- Ties the top edge of a robot's thin plastic skirt to an aluminium deck, so that a dock or a foot cannot push the wall in.
- Datum: the deck's underside, where the line of the wall's inner face meets it.
- Wall: 3 mm ABS. Its top edge ends 2.4 mm below the datum, and its inner face leans inward going down by 0.56 mm in 20. At the robot's ends it is also crowned to about 850 mm radius.
- Deck: 4.76 mm thick, with a 4.5 mm hole 36 mm in from the wall; an M4 x 10 screw comes down through it.
- Load: 100 N inward from the wall.
- The screw must stand being undone for service.
- 280 a year.

With 280 a year and a simple wedge shape, printing beats a mould. The block is solid ABS, so it bonds to the ABS wall, and it is printed on its top face, which is the one that must lie flat on the deck.

It is 24 mm wide and 44 long. The outer end is 20 mm high and leans with the wall. About 17.6 mm of that height meets the wall, which gives some 420 mm² of glue. A 100 N push is then only 0.24 MPa, and it presses the joint together. Over 24 mm the crowned ends stray less than 0.1 mm from flat, which the glue fills, so one shape serves all seven places.

The underside tapers to 10 mm at the inner end, where less depth is needed. A 5 mm hole, 36 mm from the wall, takes a heat-set M4 insert, so the screw turns in brass and not in plastic. About 12 mm of depth remains there for the 6 mm insert.

The part in CadQuery (millimetres):

```python
"""Skirt block. Glued inside the skirt's top edge and screwed to the deck, which so takes the push of a dock or a foot."""

import cadquery as cq

THICK = 6.35
BASE_Z = 28
FLOOR_Z = BASE_Z + THICK
SKIRT = [(FLOOR_Z, -190, 190, 289, 42), (178, -194, 194, 293, 46)]
INSERT_D = 5
SKIRT_BLOCK_W, SKIRT_BLOCK_H, SKIRT_BLOCK_L, SKIRT_BLOCK_SCREW = 24, 20, 44, 36


draft = (SKIRT[1][2] - SKIRT[0][2]) / (SKIRT[1][0] - SKIRT[0][0])
result = (
    cq.Workplane("XZ")
    .polyline([
        (0, 0),
        (-SKIRT_BLOCK_L, 0),
        (-SKIRT_BLOCK_L, -SKIRT_BLOCK_H / 2),
        (-draft * SKIRT_BLOCK_H, -SKIRT_BLOCK_H),
    ])
    .close()
    .extrude(SKIRT_BLOCK_W / 2, both=True)
    .faces(">Z")
    .workplane(origin=(-SKIRT_BLOCK_SCREW, 0, 0))
    .hole(INSERT_D)
)
```
